The camera housing on a robot's mast has a flat lid, which comes off now and then to reach the cameras inside. This part keeps rain out of the joint.

- The housing's rim is 114 mm square, with corners cut 20 mm each way and rounded 6. Its wall is 3 mm.
- Four Ø9 posts, level with the rim, stand on a 60 x 100 pattern about the middle. M3 screws pull the lid down onto them.
- The gap with the lid screwed down is 1 mm.
- The middle must stay open for a microphone lead.
- It must not show outside, should stay on the lid when that is lifted, and has to stand sun, frost and rain.
- Yearly need: 20.

Four small screws can't press hard rubber evenly round a printed rim, so I use soft closed-cell EPDM foam. It is 1.5 mm thick and squeezed to 1, or by a third. The foam lies over the posts too, so nothing hard stops the lid at that gap. Once all four screw heads just touch the lid, give each one full turn more, in small steps crosswise: that is 0.5 mm on an M3. Medium threadlocker keeps them there.

The outline follows the rim 0.3 mm inside its edge, so nothing shows. The opening is 90 square with 20 mm corners. That makes the band nearly 12 mm wide along the sides, much more than the 3 mm wall, for two reasons: it covers the four posts completely, so foam seals round each screw as well, and it gives enough area to glue the gasket to the lid.

The screw holes are Ø3.4, with at least 3 mm of foam left on every side.

It is laser-cut from sheet, which needs no cutting die for 20 a year.

The model, in FreeCAD:

```python
"""Lid gasket."""

import math

import FreeCAD as App
import Part
from FreeCAD import Vector

BOTH = (-1, 1)
CLEAR = {3: 3.4, 4: 4.5, 5: 5.5, 6: 6.6, 8: 9}
GASKET_T = 1.5
GASKET = 1
HEAD_W = 114
HEAD_CUT = 20
HEAD_H = 66
HEAD_WALL = 3


def grid(place, dx, dy):
    return [place + Vector(x, y, 0) for x in (-dx / 2, dx / 2) for y in (-dy / 2, dy / 2)]


LID_SCREWS = grid(Vector(0, 0, HEAD_H), 60, HEAD_W - 14)


def round_corners(prism, radius):
    """Round the upright edges of a prism."""
    middle = prism.BoundBox.Center.z
    edges = [e for e in prism.Edges if abs(e.CenterOfMass.z - middle) < 0.01]
    return prism.makeFillet(radius, edges)


def bores(places, d, depth=12):
    """Plain holes from each place inward."""
    return [Part.makeCylinder(d / 2, depth + 1, p - Vector(0, 0, depth)) for p in places]


def window(place, long, wide, radius, depth=12):
    """Opening with round corners, from the place inward."""
    corner = place - Vector(long / 2, wide / 2, depth)
    return round_corners(Part.makeBox(long, wide, depth + 1, corner), radius)


def head_prism(height, inset=0):
    half, flat = HEAD_W / 2 - inset, HEAD_W / 2 - HEAD_CUT - inset * math.tan(math.pi / 8)
    points = [
        App.Rotation(Vector(0, 0, 1), a).multVec(Vector(half, s * flat, 0))
        for a in (0, 90, 180, 270)
        for s in BOTH
    ]
    outline = Part.Face(Part.makePolygon(points + points[:1]))
    return round_corners(outline.extrude(Vector(0, 0, height)), 6 - inset)


HEAD_RIM = HEAD_H - HEAD_WALL - GASKET


def make_lid_gasket():
    gasket = head_prism(GASKET_T, 0.3)
    gasket = gasket.cut(window(Vector(0, 0, GASKET_T), HEAD_W - 24, HEAD_W - 24, 20))
    return gasket.cut(bores([p - Vector(0, 0, HEAD_RIM) for p in LID_SCREWS], CLEAR[3]))


result = make_lid_gasket()
Part.show(result)
```
